This part closes the battery opening in the floor of a robotic lawn mower and carries the pack, which weighs 1.0 kg and can press down with 30 N when the mower drops off a kerb. Measured from the middle of the opening and the floor's outer face, the opening is 43 × 135 mm with 2 mm corners, the pack's 42 × 134 mm foot must rest 1 mm above that face, and four bosses for 4.2 mm screws stand at ±31 mm across the short side and ±45 mm along the long one. A 3 mm foam seal between part and floor must be squeezed to 2 mm, no more. The floor is flat for 155 mm along the opening's long side, wet grass brushes past below, owners remove the part to change the pack, and 20,000 are needed a year.

The part has to seal and carry at once. I mould it in ABS as a 76 × 152 mm plate, 3 mm thick, which leaves a seal band 8.5 mm wide at the ends and 16.5 mm at the sides.

A 42 × 134 mm tray rises 3 mm from the plate. The pack stands on its rim. While the foam is still 3 mm thick, that rim is only level with the floor's outer face, so the tray can't centre the plate before the screws go in. The screws do that: started by hand, they have 0.2 mm of play all round in their holes. As they squeeze the foam, the tray enters the opening by 1 mm, with 0.5 mm of play all round. Solid, the tray would double the wall to 6 mm and sink as it cools. Three pockets core it down to the 3 mm plate and leave 2 mm ribs, which also stiffen the plate under the pack.

A spacer 2 mm high surrounds each screw hole. It meets the floor when the foam has reached 2 mm, however hard the owner turns the screw. The holes are 4.6 mm for the 4.2 mm screws.

The part in CadQuery (millimetres):

```python
"""Battery hatch.

The origin is the middle of the plate's lower face, 5 mm below the floor's outer face; z points up into the mower and y along the opening's long side.
BAY_Z (the floor's outer face), BATTERY_Z (the pack's foot) and HATCH_Z (the plate's lower face) are heights above the ground.
"""

import cadquery as cq

RIB = 2.0
DRAFT = 1.0
LEAST_DRAFT = 0.6
BIG_CLEAR = 4.6
BAY_Z = 79
BATTERY = (42, 134, 70)
BATTERY_Z = 80
HATCH = (76, 152)
HATCH_T = 3
HATCH_SEAL_FITTED = 2
HATCH_SCREWS = [(-31, 45), (31, 45)]
HATCH_Z = BAY_Z - HATCH_SEAL_FITTED - HATCH_T
TRAY_TOP = BATTERY_Z - HATCH_Z


def pairs(places):
    """Each place on the left, and its twin on the right."""
    return [(x, side * y) for x, y in places for side in (1, -1)]


plate = cq.Sketch().rect(*HATCH).vertices().fillet(8)
hatch = cq.Workplane("XY", origin=(0, 0, HATCH_T)).placeSketch(plate).extrude(-HATCH_T, taper=DRAFT)

# the tray that carries the pack, and spacers that limit the seal's squeeze
tray = cq.Sketch().rect(BATTERY[0], BATTERY[1]).vertices().fillet(2)
hatch = hatch.union(
    cq.Workplane("XY", origin=(0, 0, HATCH_T)).placeSketch(tray).extrude(TRAY_TOP - HATCH_T, taper=DRAFT)
)
pocket = cq.Sketch().rect(BATTERY[0] - 2 * RIB, 44 - RIB).vertices().fillet(1)
for y in (-44, 0, 44):
    hatch = hatch.cut(
        cq.Workplane("XY", origin=(0, y, TRAY_TOP)).placeSketch(pocket).extrude(HATCH_T - TRAY_TOP, taper=DRAFT)
    )
hatch = (
    hatch.pushPoints(pairs(HATCH_SCREWS))
    .circle(7.4 / 2)
    .extrude(HATCH_SEAL_FITTED, taper=LEAST_DRAFT)
    .faces(">Z")
    .workplane(origin=(0, 0, 0))
    .pushPoints(pairs(HATCH_SCREWS))
    .hole(BIG_CLEAR)
)

result = hatch
```
